- Ends the elbow's travel softly when a robot's control fails: a steel pin runs into this part in a curved track.
- Two per robot, one at each end of the track, facing opposite ways; 600 a year.
- Datum: the elbow axis. Track: mean radius 34.5, 11.2 wide, 12 deep, with round ends. The fork's face passes 1.5 mm above the track.
- Pin: Ø10 on the same radius. At first touch its centre is 41° from the centre of the track's round end.
- Blow: 6.7 J. The pin and its seat bear about 4.5 kN.
- It must stay in place without screws, in dry indoor air, for years between blows.

The pad has to swallow 6.7 J in a small groove, so I fill the whole space between pin and track end. Along the mean radius that is about 25 mm of material, some 3.2 cm³, or 2.1 J/cm³. Hard polyurethane of 64 Shore D should shorten by about an eighth, roughly 3 mm or 5°, at an estimated 4.5 kN. That is to be tested.

One end is hollowed to the pin's 5 mm radius, so the blow is spread over the pad's width, and its two horns are rounded 1 mm. The sides follow the track's walls, which keep the pad from buckling. The round heel is 0.3 mm wider than the track and holds by its press.

Thickness is 11.5 mm in a 12 mm track, which leaves room to swell under the fork. Top and bottom are alike, so the same pad turned over serves the other end. I mill it from plate.

The model, in build123d:

```python
"""Stop pad. Its hollow end cradles the pin, its heel is pressed into the end of the track, and the fork shuts it in with room to swell"""

import math
from build123d import *

def outline(corners, inset=0):
    """A face bounded by corner arcs and the flanks tangent to them: straight (0), bulging (+) or hollow (-)."""
    flanks = []
    for (x0, y0, r0, flank), (x1, y1, r1, _) in zip(corners, corners[1:] + corners[:1]):
        a, b = Vector(x0, y0), Vector(x1, y1)
        span, along = (b - a).length, (b - a).normalized()
        out = Vector(along.Y, -along.X)
        if flank:
            p, q = flank - r0, flank - r1
            foot = (p * p - q * q + span * span) / (2 * span)
            centre = a + along * foot - out * math.copysign(math.sqrt(p * p - foot * foot), flank)
            first, last = (a - centre) / p, (b - centre) / q
            flanks.append(Edge.make_three_point_arc(*(centre + way * (flank - inset) for way in (first, (first + last).normalized(), last))))
        else:
            way = along * ((r0 - r1) / span) + out * math.sqrt(1 - ((r0 - r1) / span) ** 2)
            flanks.append(Edge.make_line(a + way * (r0 - inset), b + way * (r1 - inset)))
    return Face(Wire([edge for a, b in zip(flanks, flanks[1:] + flanks[:1]) for edge in (a, Edge.make_tangent_arc(a @ 1, a % 1, b @ 0))]))


def circle(diameter, count, start=0):
    """The points of a bolt circle."""
    return [(diameter / 2 * math.cos(t), diameter / 2 * math.sin(t)) for t in (math.radians(start + 360 * k / count) for k in range(count))]


STOP_PIN = (10, 30)
TRACK_R = 34.5
TRACK_WIDTH = 11.2
PAD_LEAD, PAD_THICK, PAD_PRESS, PAD_HORN = 41, 11.5, 0.3, 1  # degrees from the pin to the middle of a pad's heel


def pad_outline():
    pin, half = STOP_PIN[0] / 2, TRACK_WIDTH / 2
    outer, inner = ((TRACK_R + x, y, PAD_HORN) for x, y in circle(2 * (pin + PAD_HORN), 4, 48)[:2])
    return outline([(*inner, -pin), (*outer, TRACK_R + half), (*circle(2 * TRACK_R, 1, PAD_LEAD)[0], half + PAD_PRESS / 2, half - TRACK_R)])


with BuildPart() as pad:
    extrude(pad_outline(), PAD_THICK / 2, both=True)

result = pad.part
```
